A finger ring works the lock of a pair of kitchen tongs, and the tongs hang from it. Heights are above the hinge pin.

- Fixed to a steel plate 0.8 mm thick, ending in an eye 21.5 mm across with a 16 mm hole. The eye's centre is 37.25 mm up when pulled out and 27.75 mm up when pushed in.
- Pushed in, it must clear the open arms' corners, 15.8 mm up and 5.6 mm either side of centre.
- Takes a rail hook up to 10 mm thick.
- Pulled and pushed with up to 20 N, by wet fingers; carries 124 g when hanging.
- No sharp steel may be felt; dishwasher and food contact.
- Needed: 300,000 a year.

Silicone gives wet fingers some grip and covers the eye's steel edges. It is compression moulded over the eye, which runs right through the ring, so the pull is carried by steel and not by a bond alone.

The hole is 12 mm, for a 10 mm hook with room to find it. The outside is limited by the arms: their open corners lie 13.2 mm from the ring's centre when it is pushed in. At 25.5 mm across, the ring clears them by about 0.4 mm.

Those two diameters leave a round section 6.75 mm thick. It buries the eye with 2 mm of silicone at its inner and outer edges and about 3 mm on each face. The round section has no corners to catch fingers or hold dirt.

CAD program (OpenSCAD, mm):

```openscad
// Pull ring.

$fn = 96;

overall = 270;
pivot_z = 220;
sheet = 0.8;
back = 10.7; // pivot to the outside of the web
web = back - sheet;
rivet_d = 3;
pivot_hole = 3.1;
pivot_play = (pivot_hole - rivet_d) / 2; // the spring pushes each arm outward by so much
bead_w = 1.2;
bead_h = 1;
bead_z = 10;
locked = 3.5; // degrees from each arm to the centre line
plate_t = 0.8;
plate_taper = 16.5; // degrees a side
lock_land = web + pivot_play - bead_h - 0.01; // from the rivet to where the plate meets a bead's crest
plate_half = lock_land * cos(locked) - (bead_z + bead_w / 2) * sin(locked);
shoulder_z = 12.5; // where the taper begins
plate_r = 2;
ring_d = 25.5;
ring_hole = 12;
ring_z = overall - pivot_z - ring_d / 2;
eye_d = 21.5;
eye_hole = 16;

// The lock plate's taper and eye.
module make_plate_end() {
    neck_z = ring_z - eye_hole / 2;
    neck = plate_half - (neck_z - shoulder_z) * tan(plate_taper);

    rotate([90, 0, 0])
        linear_extrude(plate_t, center = true)
            difference() {
                offset(r = -plate_r / 2)
                    offset(delta = plate_r / 2) {
                        polygon([
                            [-plate_half, shoulder_z],
                            [plate_half, shoulder_z],
                            [neck, neck_z],
                            [-neck, neck_z]
                        ]);
                        translate([0, ring_z])
                            circle(d = eye_d);
                    }
                translate([0, ring_z])
                    circle(d = eye_hole);
            }
}

module ring() {
    difference() {
        translate([0, 0, ring_z])
            rotate([90, 0, 0])
                rotate_extrude()
                    translate([(ring_d + ring_hole) / 4, 0])
                        circle(r = (ring_d - ring_hole) / 4);
        make_plate_end();
    }
}

ring();
```
